Children turn this part with their fingers to wind a toy truck's ladder out. It sits on the right end of a 7.9 mm wooden shaft. Distances are outward from the right cheek's outer face, along the shaft.

The shaft ends at 15 mm and has a 3.1 mm cross hole at 10.5 mm. A nylon washer, 16 mm across and 1.6 mm thick, lies on the cheek. A spring 10.2 mm across stands on it and needs its other seat at 6 mm. Both should be hidden.

Winding takes up to 55 N mm, and fingers should need no more than 5 N. The part must also bear a 90 N pull and a 0.34 N m twist.

The whole winch turns about an upright axis, 33 mm inside the cheek face and 10 mm behind the shaft. The cab roof's edge passes 59 mm from that axis, level with the shaft. The deck is 29 mm below the shaft. 150 a year.

Finger force asks for at least 22 mm of diameter; the roof limits how far the part can reach. At 30 mm across and 17 mm thick, the force is 55 / 15 = 3.7 N, and the rounded outer rim passes about 3 mm from the roof.

It is routed from planed acacia board. The inner face stands 1 mm off the cheek. A recess 16.5 mm across and 5 mm deep hides washer and spring and gives the spring its seat. Beyond it, an 8 mm blind hole runs on to 14 mm from the face. The shaft bottoms there, with 9 mm of glued grip and a 3 mm floor.

Glue alone should not carry the twist, so a 3 mm dowel pin crosses knob and shaft in the middle of that grip. At the shaft's surface each side of the pin takes 340 / 7.9 = 43 N, or 6 MPa. Its hole is drilled in a jig from one side, 24.5 mm deep, so the far rim stays whole.

The model, in CadQuery:

```python
"""Knob."""

import cadquery as cq

HOLE = 8                                    # drill for a glued dowel
GLUE_GAP = 0.1
GLUE_ROOM = 0.5                             # under the end of a dowel
WASHER_RECESS_D = 16.5
KNOB_D, KNOB_T, KNOB_R = 30, 17, 2
KNOB_SEAT = 14
PIN_D, PIN_L, PIN_AT = 3, 24, 9.5           # cross pin of stock dowel, from the knob's inner face
PIN_HOLE = PIN_D + GLUE_GAP
KNOB_RECESS = 5                             # takes spring and washer, and keeps glue from the bearing


def disc(d, thickness, r, depth):
    """A disc with round rims and a blind hole for a dowel in its face at z = 0."""
    return (
        cq.Workplane("XY")
        .circle(d / 2)
        .extrude(thickness)
        .edges("%CIRCLE")
        .fillet(r)
        .faces("<Z")
        .workplane()
        .hole(HOLE, depth)
    )


pin_hole = (
    cq.Workplane("XZ", origin=(0, -KNOB_D / 2, PIN_AT))
    .circle(PIN_HOLE / 2)
    .extrude(PIN_L + GLUE_ROOM, both=True)
)

knob = (
    disc(KNOB_D, KNOB_T, KNOB_R, KNOB_SEAT)
    .faces("<Z")
    .workplane()
    .hole(WASHER_RECESS_D, KNOB_RECESS)
    .cut(pin_hole)
)

result = knob
```
